The frame is the middle housing of a 1.5 kW servo motor. It holds the stator and joins the two end housings. Depths run from its front end; seen from the rear, x runs right and y up.
- Stator: a closed ring of steel segments, 120.18 mm outside, from 19.5 to 79.5 mm deep, put in from the front. Its back has an axial groove 4.04 mm wide on the +x side, with its floor at radius 58. It must stay centred and hold 21.5 N m up to 120 °C, and shed its heat. The winding behind it is 117.5 mm across.
- End housings: spigots 120.00 mm (front) and 117.93 mm (rear), 5 mm long, with O-rings; joint faces 121.5 mm apart. Four M5 screws each end reach in 10 mm, at (-35, 57) and every 90° from there.
- Four M8 bolts with 13 mm heads pass outside, on the diagonals of a 145 mm circle.
- On top: a connector housing with M3 screws at ±28 mm, 88 and 111 mm deep, whose gasket leaves 39 x 36 mm open, centred 99.5 mm deep. Inside it: a plug 18.4 x 6.4 mm at 96 mm; an M4 earth screw.
- Outside within 130 mm square; hosed down.
- 10,000 a year.

The section is the same all along, so I saw it from a 6063-T6 extrusion, which carries heat well, and bore it in one chucking. A 129 mm square leaves 4.5 mm of wall at the flats. The corners are hollowed with R13 for the bolt heads and still leave 4 mm.

A 120 mm bore grips the ring with 0.18 mm. On average that stresses the wall by at most 70,000 × 0.18 / 120 = 105 MPa. Heated to 180 °C, the bore grows by 0.44 mm and the stator drops in. It stops at a step, where the bore narrows to 118 mm. The grip opens the front bore by 0.03 mm at its mouth and closes the rear one by 0.04 mm, which leaves each spigot 0.03 mm of play. A 4 mm dowel through the side enters the yoke's groove, in case the grip fails. Its hole goes right through the wall, outside every seal, and the stretched wall widens it by about 3 × 4 × 0.18 / 120 = 0.018 mm, nearly all of the dowel's 0.02 mm press fit. The dowel alone could let water in, so silicone sealant, which stands 120 °C and gives with the wall, fills the 0.3 mm deep countersink over it. It goes in once the frame has cooled on the stator, and is wiped flush before the rating label covers it.

The M5 threads are blind and 12 mm deep, so no water gets in along them. On top, a 34 x 22 mm window gives fingers room beside the plug, and its edge is broken for the leads. The M3 holes are blind too: 28 mm off centre, the round bore leaves enough metal under the flat.

CAD program (FreeCAD, mm):

```python
"""Frame. Extrusion, shrunk on the stator. z = 0 is its front end.
Sizes named ..._Z count from the motor's mounting face, which lies FLANGE_T in front of that."""

import math
import FreeCAD as App
import Part
from FreeCAD import Vector

LEAD_IN = 0.5
PITCH = {2.5: 0.45, 3: 0.5, 4: 0.7, 5: 0.8}
FLANGE_T = 11.5
TIE_AT = (-35, 57)
TIE_THREAD = 12
FRAME, FRAME_END_Z, SCOOP, SCOOP_R, FRAME_R = 129, 133, 41.5, 13, 4
FRAME_L = FRAME_END_Z - FLANGE_T
FRAME_REAR_BORE = 118  # its step stops the stator
WINDOW, WINDOW_R, WINDOW_Z = (34, 22), 5, 113.5  # way to the stator's socket
EARTH_X, EARTH_Z = 13, 97.5
STATOR_PIN_D = 4
STATOR_PIN_Z = 47
STATOR_PIN_SINK = 0.3  # filled with silicone sealant over the dowel, once the frame has cooled on the stator
STATOR_PIN_GRIP = 0.02
STATOR_D = 120
STACK_L = 60
STACK_Z = 31
PEDESTAL_Z = 111
FOOT_HOLES = (56, 23)
FOOT_THREAD = 7.5


def corners(w, h):
    return [(-w / 2, -h / 2), (w / 2, -h / 2), (w / 2, h / 2), (-w / 2, h / 2)]


def lean(height, angle):
    """How far a slope rises over a length; here, the point of a drill."""
    return height * math.tan(math.radians(angle))


TIE_HOLES = [(TIE_AT[0], TIE_AT[1]), (-TIE_AT[1], TIE_AT[0]), (-TIE_AT[0], -TIE_AT[1]), (TIE_AT[1], -TIE_AT[0])]


def outline(points):
    """A closed wire through square corners; the third number rounds that corner."""
    places = [Vector(x, y, 0) for x, y, radius in points]
    arcs = []
    for i, (x, y, radius) in enumerate(points):
        corner = places[i]
        before = (places[i - 1] - corner).normalize() * radius
        after = (places[(i + 1) % len(places)] - corner).normalize() * radius
        middle = corner + (before + after) * (1 - math.sqrt(0.5))
        arcs.append((corner + before, middle, corner + after))
    edges = []
    for i, arc in enumerate(arcs):
        edges.append(Part.LineSegment(arcs[i - 1][2], arc[0]).toShape())
        edges.append(Part.Arc(*arc).toShape())
    return Part.Wire(edges)


def section(points):
    """Half a section as (radius, z), to be revolved about z."""
    return Part.Face(Part.makePolygon([Vector(r, 0, z) for r, z in points + points[:1]]))


def drilled_depth(d, thread):
    """How deep a blind tapped hole is drilled."""
    return thread + 2 * PITCH[d]


def tapped(d, thread):
    """A blind tapped hole from z = 0 downward."""
    core, deep = (d - PITCH[d]) / 2, drilled_depth(d, thread)
    half = section([(0, 0), (d / 2, 0), (d / 2, -thread), (core, -thread), (core, -deep), (0, -deep - lean(core, 20))])
    return half.revolve(Vector(0, 0, 0), Vector(0, 0, 1), 360)


def frame_points(width):
    """The square with hollowed corners, which leave room for the mounting bolts."""
    half, scoop = width / 2, SCOOP + (width - FRAME) / 2
    quarter = [(half, scoop, FRAME_R), (scoop, scoop, SCOOP_R), (scoop, half, FRAME_R)]
    return [(c * x - s * y, s * x + c * y, r) for c, s in ((1, 0), (0, 1), (-1, 0), (0, -1)) for x, y, r in quarter]


def window_outline(margin):
    """The window, larger by a margin all round."""
    w, h = (size + 2 * margin for size in WINDOW)
    return outline([(x, y, WINDOW_R + margin) for x, y in corners(w, h)])


front, rear, step = STATOR_D / 2, FRAME_REAR_BORE / 2, STACK_Z + STACK_L - FLANGE_T
top = App.Placement(Vector(0, FRAME / 2, -FLANGE_T), App.Rotation(Vector(1, 0, 0), -90))

frame = Part.Face(outline(frame_points(FRAME))).extrude(Vector(0, 0, FRAME_L))
bore = section([
    (0, 0), (front + LEAD_IN, 0), (front, 2 * LEAD_IN), (front, step), (rear, step),
    (rear, FRAME_L - 2 * LEAD_IN), (rear + LEAD_IN, FRAME_L), (0, FRAME_L)])
frame = frame.cut(bore.revolve(Vector(0, 0, 0), Vector(0, 0, 1), 360))

for x, y in TIE_HOLES:
    for z, flip in ((0, 180), (FRAME_L, 0)):
        place = App.Placement(Vector(x, y, z), App.Rotation(Vector(1, 0, 0), flip))
        frame = frame.cut(tapped(5, TIE_THREAD).transformed(place.toMatrix()))

at_window = top * App.Placement(Vector(0, -WINDOW_Z, 0), App.Rotation())
window = Part.Face(window_outline(0)).extrude(Vector(0, 0, -FRAME / 4))
frame = frame.cut(window.transformed(at_window.toMatrix()))
earth = Part.makeCylinder(4 / 2, FRAME / 4, Vector(EARTH_X, FRAME / 2, EARTH_Z - FLANGE_T), Vector(0, -1, 0))
frame = frame.cut(earth)

# the window's edge is broken for the leads
inner = window_outline(-LEAD_IN).translated(Vector(0, 0, -2 * LEAD_IN))
broken = Part.makeLoft([window_outline(LEAD_IN), inner], True, True)
frame = frame.cut(broken.transformed(at_window.toMatrix()))

pin_at, inward = Vector(FRAME / 2, 0, STATOR_PIN_Z - FLANGE_T), Vector(-1, 0, 0)
sink = STATOR_PIN_D / 2 + STATOR_PIN_SINK
frame = frame.cut(Part.makeCylinder((STATOR_PIN_D - STATOR_PIN_GRIP) / 2, FRAME / 4, pin_at, inward))
frame = frame.cut(Part.makeCone(sink, 0, sink, pin_at, inward))

for x, y in corners(*FOOT_HOLES):
    place = top * App.Placement(Vector(x, y - PEDESTAL_Z, 0), App.Rotation())
    frame = frame.cut(tapped(3, FOOT_THREAD).transformed(place.toMatrix()))

result = frame
Part.show(result)
```
